In the robot's roller drive one gear carries the power from a pinion up at the motor's side down to the roller's gear. That gear is yours.

Heights are from the motor's mounting face.
- It turns freely on a fixed 2 mm steel pin, between a boss that ends at 6.5 and a post that ends at 10.7.
- Pinion: acetal, module 0.6, 12 teeth, shift +0.3, heights 6 to 10.5, axis 15.6 mm away.
- Roller gear: acetal, module 0.6, 20 teeth, shift +0.3, heights 6.7 to 10.7, axis 18 mm away.
- Pressure angle 20° throughout.

The roller gear needs 0.05 N m at 1,200 rpm. If the roller jams, it sees 0.2 N m until the controller cuts the motor off. Silicone grease, closed case, 60,000 a year.

The two centre distances settle the teeth: 15.6 x 2 / 0.6 − 12 = 40, and 18 x 2 / 0.6 − 20 = 40 as well. With both partners shifted by +0.3, this gear takes −0.3, and both centres come out right.

The force at the teeth is 0.05 / 0.006 = 8.3 N. On a face of 3.3 that gives about 12 MPa at the root. A jam gives about 50, near the limit of moist nylon, so it relies on the quick cut-off. I take nylon 6 because both partners are acetal, and unlike plastics wear less on each other.

The gear is moulded. A groove from one side leaves a 1.6 web and a 1.6 rim, so the wall is even and the rim stays round. The bore is 2.2 on the 2.0 pin. The hub goes on to height 10.5, which leaves 0.4 of end play between boss and post.

CAD program (FreeCAD, mm):

```python
"""Idler gear."""

import math
import FreeCAD as App
import Part
from FreeCAD import Vector

IDLER = (0.6, 40, -0.3)
BACKLASH = 0.2
PIN_BORE = 2.2
LEVELS = ((3, 6), (6.7, 10), (10.9, 15.3))


def polar(r, angle):
    return Vector(r * math.cos(math.radians(angle)), r * math.sin(math.radians(angle)), 0)


def path(*points):
    """A closed outline of lines; a pair of points is an arc through the first to the second."""
    edges, here = [], points[0]
    for p in (*points[1:], points[0]):
        if isinstance(p, tuple):
            edges.append(Part.Arc(here, *p).toShape())
            p = p[1]
        elif here.distanceToPoint(p) > 1e-6:
            edges.append(Part.LineSegment(here, p).toShape())
        here = p
    return Part.Face(Part.Wire(edges))


def pin(x, y, z0, z1, d):
    return Part.makeCylinder(d / 2, abs(z1 - z0), Vector(x, y, min(z0, z1)))


def teeth(gear, gap_first=False):
    """An involute outline at 20 degrees, with a tooth (or a gap) on +x."""
    m, z, shift = gear
    pitch, press = m * z / 2, math.radians(20)
    base, tip, root = pitch * math.cos(press), pitch + m * (1 + shift), pitch - m * (1.25 - shift)
    involute = lambda a: math.tan(a) - a
    half = lambda r: math.degrees((math.pi / 2 + 2 * shift * math.tan(press) - BACKLASH / 2) / z + involute(press) - involute(math.acos(min(base / r, 1))))
    low = base if base > root + 0.1 else root
    points = []
    for k in range(z):
        at = lambda r, side: polar(r, 360 * (k + gap_first / 2) / z + side * half(r))
        points += [at(root, -1), at(low, -1), (at((low + tip) / 2, -1), at(tip, -1)), at(tip, 1), (at((low + tip) / 2, 1), at(low, 1)), at(root, 1)]
    return path(*points)


def web_groove(gear, hub_r, z0, z1):
    rim = gear[0] * (gear[1] / 2 - 1.25 + gear[2]) - 1.6
    outer = Part.makeCone(rim - 0.1, rim, z1 - z0, Vector(0, 0, z0))
    hub = Part.makeCone(hub_r + 0.1, hub_r, z1 - z0, Vector(0, 0, z0))
    return outer.cut(hub)


low, high = LEVELS[1]
gear = teeth(IDLER, True).translated(Vector(0, 0, low)).extrude(Vector(0, 0, high - low))
gear = gear.cut(web_groove(IDLER, 3, low + 1.6, high + 0.1))
gear = gear.fuse(pin(0, 0, high, 10.5, 5)).removeSplitter()
gear = gear.cut(pin(0, 0, 0, 20, PIN_BORE))

result = gear
Part.show(result)
```
